Between two 6000 ball bearings on a 10 mm shaft, something has to keep the inner rings 28 mm apart while a lock nut clamps the whole stack with about 5 kN. It turns with the shaft at up to 1,200 rpm.

The inner rings have a rim of 15.1 mm outside diameter. Seals and outer rings begin just beyond that and stand still, so they must not be touched. The housing round it has a bore of 21.5 mm. The end faces decide how squarely the bearings sit. It works indoors, inside a closed robot head with no coolant or water. One is used in each robot, 400 a year.

A plain tube carries the clamping force straight from ring to ring. It is turned from free-cutting steel 11SMnPb30, parted off, faced to 28 mm with both ends parallel within 0.01 mm, and oiled, which is protection enough in a dry head.

The outside is 13.5 mm. That stays 0.8 mm inside the edge of the inner ring's rim, so the tube can't rub on a seal. The bore is 10.1 mm: it slides over the 10 mm shaft, and the end faces alone set the bearings square.

All edges have a 0.2 mm chamfer, so no burr gets between the faces. That leaves an end face from 10.5 to 13.1 mm. The bearing ring's own rounded corner can reach out to 11.2 mm, so at least 36 mm² touch. At 5 kN the pressure is at most 138 MPa, which this steel bears without hardening.

CAD program (OpenSCAD, mm):

```openscad
// Bearing spacer.

$fn = 96;

LEAD_IN = 0.2;
JOURNAL = 10;
COUNTER_BEARING = [10, 26, 8, 15.1];
HOLDER_LOW = 24;
HOLDER_TOP = 68;
HOLDER_H = HOLDER_TOP - HOLDER_LOW;
SPACER_D = 13.5;  // it touches the bearings' inner rings only
SPACER_BORE = JOURNAL + 0.1;
SPACER_H = HOLDER_H - 2 * COUNTER_BEARING[2];

// A tube with both ends chamfered, outside and in the bore.
module spacer(d, bore, h, edge) {
    r = d / 2;
    b = bore / 2;
    rotate_extrude()
        polygon([
            [b + edge, 0], [r - edge, 0], [r, edge],
            [r, h - edge], [r - edge, h], [b + edge, h],
            [b, h - edge], [b, edge]
        ]);
}

spacer(SPACER_D, SPACER_BORE, SPACER_H, LEAD_IN);
```
